A drone's plastic canopy has an opening at its front left, through which the crew can see the battery. This pane closes it against spray.

Datum: the canopy's upright axis and its foot plane. Angles run from the nose toward the left, as seen from the front.

- Seat: the outside of a cylinder of 205.5 mm radius. Its middle looks 52° to the left, and its axis leans 6° back from there.
- The seat's raised band runs from 14° to 90°.
- A brow bounds it above, 37 mm high beside the axis and rising 11° toward the nose.
- Opening: about 21° to 74°, from 22 mm up to 9 mm below the brow line.
- At least 7 mm of overlap all round for a seal.
- Sun, rain, crop chemicals and knocks in handling, 0 to 40 °C.
- Needed: 150 a year.

The seat curves one way only, so a flat sheet can follow it without stretching. I rout the pane from 1.5 mm smoked polycarbonate, as a laser would char its edges, and curve it hot to a 205.5 mm inside radius. Polycarbonate takes knocks that would crack acrylic, and the smoke tint keeps some sun off the battery. Plain polycarbonate yellows and turns brittle in the sun, so the sheet must be a UV-protected grade, with its protected face outward. The solvents in undiluted crop chemicals can craze and crack it; splashes must be rinsed off with water at once.

The pane spans 72° of the cylinder, from about 15° to 87°, so it stays inside the raised band. Its lower edge is level at 12 mm, which gives 10 mm of lap below the opening. The upper edge runs parallel to the brow, 2 mm under it, and laps the opening by 7 mm. The pane is therefore tall at the nose and narrow at the flank. Its front edge is raked by 15°.

It is bonded on its lap. There are no screw holes, from which cracks could start or through which spray could enter.

The model, in FreeCAD:

```python
"""Left window."""

import FreeCAD as App
import Part
from FreeCAD import Vector

CANOPY_WALL = 1.5
VISOR_R, VISOR_MID, VISOR_LEAN, VISOR_SPAN = 204, 52, 6, (14, 90)
BROW_Z = 37
BROW_TILT = 11
PANE_T = 1.5
PANE_MARGIN = 2
PANE_FOOT = 12
PANE_RAKE = 15

X, Z = Vector(1, 0, 0), Vector(0, 0, 1)


def turn(axis, angle):
    return App.Placement(Vector(), App.Rotation(axis, angle))


def visor_axis():
    """The right window's cylinder: x runs along the window, -y looks out through its middle."""
    return turn(Z, VISOR_MID) * turn(X, -VISOR_LEAN)


PANE_ENDS = (VISOR_SPAN[0] + 1 - VISOR_MID - 90, VISOR_SPAN[1] - 3 - VISOR_MID - 90)
PANE_EDGES = (
    App.Placement(Vector(0, 0, PANE_FOOT), App.Rotation()),
    App.Placement(Vector(0, 0, BROW_Z - PANE_MARGIN), App.Rotation(X, -BROW_TILT)),
)


def space_above(plane):
    """A block large enough to hold everything on the +z side of the plane."""
    block = Part.makeBox(1000, 1000, 500, Vector(-500, -500, 0))
    return block.transformed(plane.toMatrix())


def make_window_right():
    inner = VISOR_R + CANOPY_WALL
    outer = inner + PANE_T
    profile = Part.Face(Part.makePolygon([
        Vector(inner, 0, -50),
        Vector(inner, 0, 100),
        Vector(outer, 0, 100),
        Vector(outer, 0, -50),
        Vector(inner, 0, -50),
    ]))
    pane = profile.revolve(Vector(), Z, PANE_ENDS[1] - PANE_ENDS[0])
    pane_start = visor_axis() * turn(Z, PANE_ENDS[0])
    pane = pane.transformed(pane_start.toMatrix())
    pane = pane.common(space_above(PANE_EDGES[0]))
    pane = pane.cut(space_above(PANE_EDGES[1]))
    return pane.common(space_above(pane_start * turn(X, -90 - PANE_RAKE)))


result = make_window_right().mirror(Vector(), X)
Part.show(result)
```
